Design the sprung charging contact of a mower's dock. Each dock has two, so 100,000 a year.

Datum: the axis of its M3 fixing screw, on the plastic seat. Two ribs 20.5 mm apart flank the seat. The mower brings a brass stud with a flat head 9 mm across. When parked, the stud's centre is 19 mm above the screw and its face 13.5 mm out from the seat. The mower may push up to 1.7 mm further, and may arrive as much as 8 mm to one side.

The contact carries 1 A at 21 V, is wetted by rain and dew, and is touched several times a day. The stud must slide on without catching.

A one-piece leaf is both spring and conductor. Stainless 301 strip, 0.2 mm thick, is pierced, cut and formed in one run, then nickel plated for a better contact surface.

The 20 mm width fits between the ribs and keeps the stud's centre on the metal at 8 mm off-line. From an 11 mm foot with a 3.4 mm hole, a 15.3 mm arm rises at 55° to a rounded nose level with the stud. A 3 mm tail turns back toward the seat, so no cut edge faces the stud.

The free nose stands 14.5 mm out, 1 mm beyond the parked stud's face. At 13.5 mm it would only just touch: a mower that stops at the nominal position would get 0 N of contact force, too little to rely on for 1 A in the wet.

I estimate 2.4 N when parked and 6.4 N at full push, both still to be tested. The seat backs the foot, so the stress peaks where the arm leaves it: 6.4 N × 12.2 mm / 0.133 mm³ = 590 MPa, which hard-rolled 301 takes elastically.

The model, in CadQuery:

```python
"""Contact leaf. The origin is the screw's axis on the seat; x points up to the stud, z out from the seat."""

import math
import cadquery as cq

M3_CLEAR = 3.4
CONTACT_PAD_X = 148
CONTACT_H = 2.5
HEAD_X = 164
LEAF_T = 0.2
LEAF_W = 20
LEAF_R = 2
LEAF_FOOT = (-5, 6)
LEAF_RISE = 55
LEAF_NOSE = 90
LEAF_TAIL = 3
LEAF_PRELOAD = 1  # the free nose stands this far beyond the parked stud's face


def leaf_arm():
    """Length of the leaf's straight arm, so that its nose presses on the parked mower's charging stud."""
    reach, rise = HEAD_X - CONTACT_PAD_X - CONTACT_H + LEAF_PRELOAD, math.radians(LEAF_RISE)
    return (reach - LEAF_T - (2 * LEAF_R + LEAF_T) * (1 - math.cos(rise))) / math.sin(rise)


def beside(point, distance, heading):
    """The point at a distance to the right of a heading in degrees; a negative distance is to the left."""
    a = math.radians(heading)
    return point[0] + distance * math.sin(a), point[1] - distance * math.cos(a)


# centres of the two bends
rise = math.radians(LEAF_RISE)
knee = (LEAF_FOOT[1], LEAF_T + LEAF_R)
arm_end = (knee[0] + leaf_arm() * math.cos(rise), knee[1] + leaf_arm() * math.sin(rise))
nose = beside(arm_end, 2 * LEAF_R + LEAF_T, LEAF_RISE)

outer = LEAF_R + LEAF_T
tail = LEAF_RISE - LEAF_NOSE  # heading of the tail
crest = (LEAF_RISE + tail) / 2  # heading halfway round the nose

leaf = (
    cq.Workplane("XZ")
    .moveTo(LEAF_FOOT[0], 0)
    .lineTo(LEAF_FOOT[1], 0)
    .threePointArc(beside(knee, outer, LEAF_RISE / 2), beside(knee, outer, LEAF_RISE))
    .lineTo(*beside(nose, -LEAF_R, LEAF_RISE))
    .threePointArc(beside(nose, -LEAF_R, crest), beside(nose, -LEAF_R, tail))
    .polarLine(LEAF_TAIL, tail)
    .polarLine(LEAF_T, tail + 90)
    .lineTo(*beside(nose, -outer, tail))
    .threePointArc(beside(nose, -outer, crest), beside(nose, -outer, LEAF_RISE))
    .lineTo(*beside(knee, LEAF_R, LEAF_RISE))
    .threePointArc(beside(knee, LEAF_R, LEAF_RISE / 2), (LEAF_FOOT[1], LEAF_T))
    .lineTo(LEAF_FOOT[0], LEAF_T)
    .close()
    .extrude(LEAF_W / 2, both=True)
    .cut(cq.Workplane("XY").cylinder(2, M3_CLEAR / 2))
)

result = leaf
```
